A roller chain runs along the front of a robot arm, beside a furnace. It needs a lid that keeps out splashed aluminium and keeps fingers away.

Take the first sprocket's axis and the arm's front face as datum.
- The arm is 95 mm wide with round ends; the second sprocket is 730 mm away.
- The chain reaches 34.5 mm either side of the centreline. Its two strands leave 45 mm free between them.
- The sprockets' end washers, 33 mm across, stand 37 mm in front of the face.
- Round the first sprocket's axis a flange 82 mm across stands 2 mm in front of the face. Its screw heads stand 8 mm in front, within 79 mm across.
- On the centreline the arm offers M5 screws from behind at 255, 475 and 630 mm, reaching 10 mm past the face, and a 6 mm dowel at 80 mm, also 10 mm proud.

It carries no chain load, only knocks and heat. It comes off for chain work. 300 a year.

Splashes and knocks call for a thick, closed shell with no seams. Bent sheet would need welded round ends, and a die wouldn't pay at 300 a year, so I sand-cast it in A356.

It follows the arm's outline and stands 45 mm high. The roof is 5 mm thick, which leaves 3 mm over the end washers. The walls taper with the draft, from about 5 mm at the roof to 4 at the rim, and stay some 8 mm clear of the chain. The flange at the first sprocket comes closer: it leaves 1.9 mm.

The fixings lie on the centreline, so four posts stand between the strands. They are 16 mm across at the roof and about 14 at the rim, well inside the 45 mm gap. Three are tapped M5, 13 mm deep. The fourth has a 6.2 mm hole for the dowel, loose enough to drop on. Rim and posts are faced in one pass, so that all of them bear on the arm. No screw head faces the splashes.

The part in build123d (millimetres):

```python
"""Arm cover.

X runs from the first sprocket's axis toward the second. The arm's front face lies at Z = 172, and the roof in front of it, toward +Z.
"""

from functools import cache
from typing import NamedTuple
from build123d import *

PITCH = {3: 0.5, 4: 0.7, 5: 0.8, 6: 1, 8: 1.25, 10: 1.5, 12: 1.75, 16: 2}
DRAFT, STOCK = 1.5, 3  # on castings
UP = (0, 0, 1)


class Holes(NamedTuple):
    """Like holes: their mouths, the way into the metal, diameter and depth (of the thread, if tapped), and a counterbore."""

    name: str
    at: list
    way: tuple
    d: float
    depth: float
    tap: bool = False
    through: bool = False
    sink: tuple = (0, 0)
    pitch: float = 0
    drill_to: float = 0

    @property
    def lead(self):
        return self.pitch or PITCH[self.d]

    @property
    def drilled(self):
        """Depth of the full diameter of the drill."""
        return self.drill_to or self.depth + (3 * self.lead if self.tap and not self.through else 0)


ARM_L = 730
ARM_W = 95
ARM_FRONT = 172
ARM_COVER_TOP = 217
COVER_WALL = 5
COVER_POST_X = (80, 255, 475, 630)
COVER_DOWEL_X, *COVER_SCREW_X = COVER_POST_X  # the first post takes the dowel, the others the screws
COVER_DOWEL_D = 6
COVER_HOLES = Holes("screws", [(x, 0, ARM_FRONT) for x in COVER_SCREW_X], UP, 5, 13, tap=True)
COVER_DOWEL = Holes("dowel", [(COVER_DOWEL_X, 0, ARM_FRONT)], UP, COVER_DOWEL_D + 0.2, 12)


def drill(*sets):
    for holes in sets:
        steps = [holes.sink] * bool(holes.sink[0]) + [(holes.d, holes.depth)]
        if holes.drilled > holes.depth:
            steps.append((holes.d - holes.lead, holes.drilled))
        for d, depth in steps:
            with Locations(*[Location(Plane(p, z_dir=holes.way)) for p in holes.at]):
                Cylinder(d / 2, depth, align=(Align.CENTER, Align.CENTER, Align.MIN), mode=Mode.SUBTRACT)


def slot(a, b, width):
    with BuildSketch() as sketch:
        SlotCenterPoint(((a[0] + b[0]) / 2, (a[1] + b[1]) / 2), b, width)
    return sketch.sketch


def discs(d, *centres):
    with BuildSketch() as sketch:
        with Locations(*(centres or [(0, 0)])):
            Circle(d / 2)
    return sketch.sketch


def drafted(outline, z0, z1, r=0, angle=DRAFT):
    """The outline at z0, narrowing toward z1, where its edge is rounded by r."""
    with BuildPart() as form:
        for face in outline.faces():
            face = face if face.normal_at().Z * (z1 - z0) > 0 else -face
            extrude(Pos(0, 0, z0) * face, abs(z1 - z0), taper=angle)
        if r:
            fillet(form.edges().filter_by_position(Axis.Z, z1 - 0.01, z1 + 0.01).filter_by(lambda e: e.bounding_box().size.Z < 0.01), r)
    return form.part


def roots(part, z):
    """The edges where walls stand on the level faces at height z."""
    floors = part.faces().filter_by(Plane.XY).filter_by_position(Axis.Z, z - 0.01, z + 0.01)
    return [
        e for face in floors
        for e in face.edges() if any(part.is_inside(e @ 0.5 + face.normal_at() * 0.5 + (e % 0.5).cross(face.normal_at()) * side) for side in (-0.3, 0.3))
    ]


COVER_ROOF = ARM_COVER_TOP - COVER_WALL


@cache
def arm_cover_casting():
    rim = ARM_FRONT - STOCK
    with BuildPart() as cover:
        add(drafted(slot((0, 0), (ARM_L, 0), ARM_W), COVER_ROOF, ARM_COVER_TOP, 1.5, 1))
        add(drafted(slot((0, 0), (ARM_L, 0), ARM_W), COVER_ROOF, rim, angle=1))
        add(drafted(slot((0, 0), (ARM_L, 0), ARM_W - 2 * COVER_WALL + 1), rim, COVER_ROOF, 3, 1), mode=Mode.SUBTRACT)
        add(drafted(discs(16, *[(x, 0) for x in COVER_POST_X]), COVER_ROOF, rim))
        fillet([e for e in roots(cover.part, COVER_ROOF) if e.is_closed], 3)
    return cover.part


with BuildPart() as cover:
    add(arm_cover_casting())
    split(bisect_by=Plane.XY.offset(ARM_FRONT))
    drill(COVER_HOLES, COVER_DOWEL)

result = cover.part
```
